- Takes the drive from a motor's worm to a rack that loads cartridges in a tape drive.
- Turns on a fixed 3 mm steel axle between two walls 15.4 mm apart. Datum: the left wall's face, on the axle's axis.
- Worm: steel, single start, module 0.6, pitch diameter 7, lead 1.885, 20 degree flanks, thread groove 1.1 wide at the pitch line. Its axis crosses at x 12.0, 12.5 mm above the axle.
- Rack: filled PBT, module 0.6, 20 degrees, teeth 6.8 wide centred on x 5.5, pitch line 4.5 mm below the axle.
- The worm brings 15 mNm at 200 rpm; the rack takes up to 30 N, in both directions.
- A deck rib stands 10.5 mm below the axle, from x 12.0 to 15.0.
- Greased, indoors, a few loads a day. 10,000 are needed a year.

The centre distances settle the gears: 18 mm pitch diameter, 30 teeth, for the worm and 9 mm, 15 teeth, for the rack. I mould both as one piece in PA6-GF30, so no joint has to carry the torque between them.

The pinion's teeth are 7.5 long, so they cover at least 6.4 of the rack's 6.8 mm at either end of the play. At 30 N their roots see about 30 / (6.4 x 0.6 x 0.29) = 27 MPa, and the wheel's 3 mm wide teeth, at half the force, about the same. Filled nylon bears that.

The wheel's teeth are straight, so the mould opens along the axle without unscrewing. They are 0.84 thick in a groove of 1.1, which leaves just enough room for the worm's 4.9 degree slant across their width. The price is a small contact patch.

A recess 14 across and 1.5 deep keeps the wheel's web thin, and a short collar joins it to the pinion. The bore is 3.2 at its middle and opens by 0.6 degrees toward both ends, for two core pins. Overall length is 14.5, with 0.9 of end play.

The model, in FreeCAD:

```python
"""Worm wheel.

z runs along the axle, like the brief's x, but starts at the wheel's left end,
which stands 0.5 mm from the left wall when the end play is shared out.
WHEEL_X and WORM_X are measured from the drive's left side.
"""

from math import acos, cos, degrees, pi, radians, sin, tan

import FreeCAD as App
import Part
from FreeCAD import Vector

MODULE = 0.6
WHEEL_TEETH = 30
PINION_TEETH = 15
LEAD = pi * MODULE
WHEEL_X = 118
WORM_X = 129.5

ORIGIN = Vector(0, 0, 0)
Z = Vector(0, 0, 1)


def around(middle, size):
    return middle - size / 2, middle + size / 2


def polar(r, angle, z=0):
    return Vector(r * cos(radians(angle)), r * sin(radians(angle)), z)


def slope(length, draft):
    """Change of radius over a drafted length."""
    return length * tan(radians(draft))


def line(a, b):
    return Part.LineSegment(a, b).toShape()


def arc(a, b, c):
    return Part.Arc(a, b, c).toShape()


def polygon(points):
    return Part.Face(Part.makePolygon(points + points[:1]))


def turned(points):
    """Revolves a profile of (radius, z) points about the z axis."""
    return polygon([Vector(r, 0, z) for r, z in points]).revolve(ORIGIN, Z, 360)


def copies(shapes, teeth):
    """Repeats the shapes of one tooth around the z axis."""
    return [s.rotated(ORIGIN, Z, i * 360 / teeth) for i in range(teeth) for s in shapes]


def involute_tooth(teeth, backlash=0.1):
    """Radii of an involute tooth of 20 degrees, and its half angle at a radius."""
    pitch = MODULE * teeth / 2
    base, root, tip = pitch * cos(radians(20)), pitch - 1.25 * MODULE, pitch + MODULE
    involute = lambda r: tan(acos(min(base / r, 1))) - acos(min(base / r, 1))
    half = lambda r: degrees((LEAD / 2 - backlash) / 2 / pitch + involute(pitch) - involute(r))
    foot = max(base, root)
    return root, foot, pitch, tip, half


def gear(z, height, teeth):
    """Straight involute teeth; one points along y."""
    root, foot, pitch, tip, half = involute_tooth(teeth)
    step = 360 / teeth

    outline = []
    for i in range(teeth):
        middle = 90 + i * step
        right = [polar(r, middle - half(max(r, foot)), z) for r in (root, foot, pitch, tip)]
        left = [polar(r, middle + half(max(r, foot)), z) for r in (root, foot, pitch, tip)]
        outline += [
            line(right[0], right[1]),
            arc(right[1], right[2], right[3]),
            line(right[3], left[3]),
            arc(left[3], left[2], left[1]),
            line(left[1], left[0]),
            arc(left[0], polar(root, middle + step / 2, z), polar(root, middle + step - half(foot), z)),
        ]
    return Part.Face(Part.Wire(outline)).extrude(Vector(0, 0, height))


def drafted_gear(bottom, top, teeth, backlash, draft):
    """Involute teeth that narrow downwards on all sides; one points along y."""
    root, foot, pitch, tip, half = involute_tooth(teeth, backlash)
    step = 360 / teeth
    height = top - bottom
    inset = slope(height, draft)
    side = half(foot)
    crest = tip * cos(radians(half(tip)))

    # One tooth with flat sides and the gap after it, at the top
    a = polar(root, 90 - side, top)
    b = Vector(slope(crest, side), crest, top)
    c = Vector(-b.x, crest, top)
    d = polar(root, 90 + side, top)
    upper = [
        line(a, b),
        line(b, c),
        line(c, d),
        arc(d, polar(root, 90 + step / 2, top), polar(root, 90 + step - side, top)),
    ]

    # The same at the bottom, where the corners at the root are round
    down = Vector(0, 0, -height)
    a1 = polar(root - inset, 90 - side, bottom)
    a2 = a + down + polar(inset, 180 - side)
    b1 = Vector(slope(crest - inset, side) - inset / cos(radians(side)), crest - inset, bottom)
    c1 = Vector(-b1.x, b1.y, bottom)
    d2 = d + down + polar(inset, side)
    d1 = polar(root - inset, 90 + side, bottom)
    lower = [
        arc(a1, a + down + polar(inset, 225 - side), a2),
        line(a2, b1),
        line(b1, c1),
        line(c1, d2),
        arc(d2, d + down + polar(inset, 315 + side), d1),
        arc(
            d1,
            polar(root - inset, 90 + step / 2, bottom),
            polar(root - inset, 90 + step - side, bottom),
        ),
    ]

    walls = [
        line(a, a2).revolve(a, Z, 90),
        polygon([a, b, b1, a2]),
        polygon([b, c, c1, b1]),
        polygon([c, d, d2, c1]),
        line(d, d1).revolve(d, Z, 90),
        line(d, d1).revolve(ORIGIN, Z, step - 2 * side),
    ]
    caps = [Part.Face(Part.Wire(copies(edges, teeth))) for edges in (upper, lower)]
    blank = Part.makeSolid(Part.makeShell(copies(walls, teeth) + caps))

    # Round flanks from the foot to the tip
    flank = Part.Circle(*[polar(r, 90 + half(r)) for r in (foot, pitch, tip)])
    left = Part.makeCone(
        flank.Radius - inset,
        flank.Radius,
        height,
        Vector(flank.Center.x, flank.Center.y, bottom),
    )
    right = left.mirror(ORIGIN, Vector(1, 0, 0))
    start = Vector(0, 0, bottom)
    waste = Part.makeCylinder(tip + 1, height, start).cut(
        Part.makeCylinder((root + foot) / 2, height, start)
    )
    waste = waste.cut(copies([left.common(right)], teeth))
    return blank.cut(waste)


near, far = around(WORM_X - WHEEL_X, 3)
top = far + 1.5
floor = far - 1.5

# The pinion narrows downwards from z = 9
pinion = drafted_gear(1.5, 9, PINION_TEETH, 0.05, 0.6)

# Wheel rim with its recess
recess = turned([(0, floor), (7 - slope(far - floor, 2), floor), (7, far), (0, far)])
rim = gear(near, far - near, WHEEL_TEETH).cut(recess)

# Collar, flange and boss
core = turned(
    [
        (0, 0),
        (3.2 - slope(1.5, 2), 0),
        (3.2, 1.5),
        (3.2, 9),
        (5.4 - slope(near - 9, 5), 9),
        (5.4, near),
        (3, near),
        (3, floor),
        (3 - slope(top - floor, 2), top),
        (0, top),
    ]
)

# The bore widens from its middle to both ends
bore = turned(
    [
        (0, 0),
        (1.6 + slope(far / 2, 0.6), 0),
        (1.6, far / 2),
        (1.6 + slope(top - far / 2, 0.6), top),
        (0, top),
    ]
)

result = core.fuse(pinion).fuse(rim).cut(bore)
Part.show(result)
```
